- Carries the ignition spark from a high-tension lead to the rim of a burner head.
- Datum: lower end of an upright ceramic tube, on its axis. The tube is 155 mm long with a 4.4 mm bore; the rod is fixed in it.
- Below the tube, a push-on terminal grips a 4 mm pin over 10 mm.
- Target: the top of the rim, 42 mm to the side and 207 mm up. The gap wanted is 3 mm, fine-set by sliding the tube.
- Another earthed head, 62 mm across and equally high, has its axis 44 mm from the tube's. The spark mustn't jump there.
- The tip stands in the flame's heat, up to about 900 °C.
- 1,500 a year.

At 900 °C ordinary steel wire would scale away, so this is FeCrAl electrode wire, 1.4767, good to about 1,200 °C. Wire of 4 mm fits both the terminal and the ceramic bore, so cutting and bending are all the work.

The rod starts 10 mm below the tube and rises 249 mm. It then runs 42 mm sideways and turns down for 29 mm. That brings the tip to 210 mm, 3 mm above the rim.

The drop is there to place the spark. The level stretch passes 30 mm above the rim, ten times the gap, and the upright stays about 11 mm from the other head, so the tip is the nearest point to earth.

Both bends have a 6 mm radius on the centre line. That leaves 4 mm inside, one wire diameter, which the wire takes without a special tool. Only the upright part lies in the ceramic, so the rod goes in from above.

The part in CadQuery (millimetres):

```python
"""Spark rod. The origin is the rod's lower end, 10 mm below the lower end of the ceramic tube."""

import cadquery as cq
from math import cos, radians, sin

SMALL_X = -33
FLANGE_T = 3
FLANGE_Z = 600
HEAD_D = 62
HEAD_H = 161
BAND_H = 4
FLANGE_TOP = FLANGE_Z + FLANGE_T
HEAD_Z = FLANGE_TOP + BAND_H
RIM_Z = HEAD_Z + HEAD_H
SEAT_D = 59
PAD_T = 5
INSULATOR_D = 14
INSULATOR_Z = 561
ROD_D, ROD_R, ROD_TAIL, SPARK_GAP = 4, 6, 10, 3  # the gap is set by sliding the insulator in the clamp
ROD_X, ROD_Y = 25, -(HEAD_D / 2 + PAD_T + INSULATOR_D / 2)
ROD_Z = INSULATOR_Z - ROD_TAIL
SPARK_H = 249
SPARK_ANGLE = 40
SPARK_AT = cq.Vector(SMALL_X, 0) + cq.Vector(cos(radians(SPARK_ANGLE)), -sin(radians(SPARK_ANGLE))) * ((HEAD_D + SEAT_D) / 4)
SPARK_WAY = (SPARK_AT - cq.Vector(ROD_X, ROD_Y)).Length
SPARK_DROP = ROD_Z + SPARK_H - RIM_Z - SPARK_GAP

path = (
    cq.Workplane("XZ")
    .moveTo(0, 0)
    .lineTo(0, SPARK_H - ROD_R)
    .tangentArcPoint((ROD_R, SPARK_H), relative=False)
    .lineTo(SPARK_WAY - ROD_R, SPARK_H)
    .tangentArcPoint((SPARK_WAY, SPARK_H - ROD_R), relative=False)
    .lineTo(SPARK_WAY, SPARK_H - SPARK_DROP)
)

result = cq.Workplane("XY").circle(ROD_D / 2).sweep(path)
```
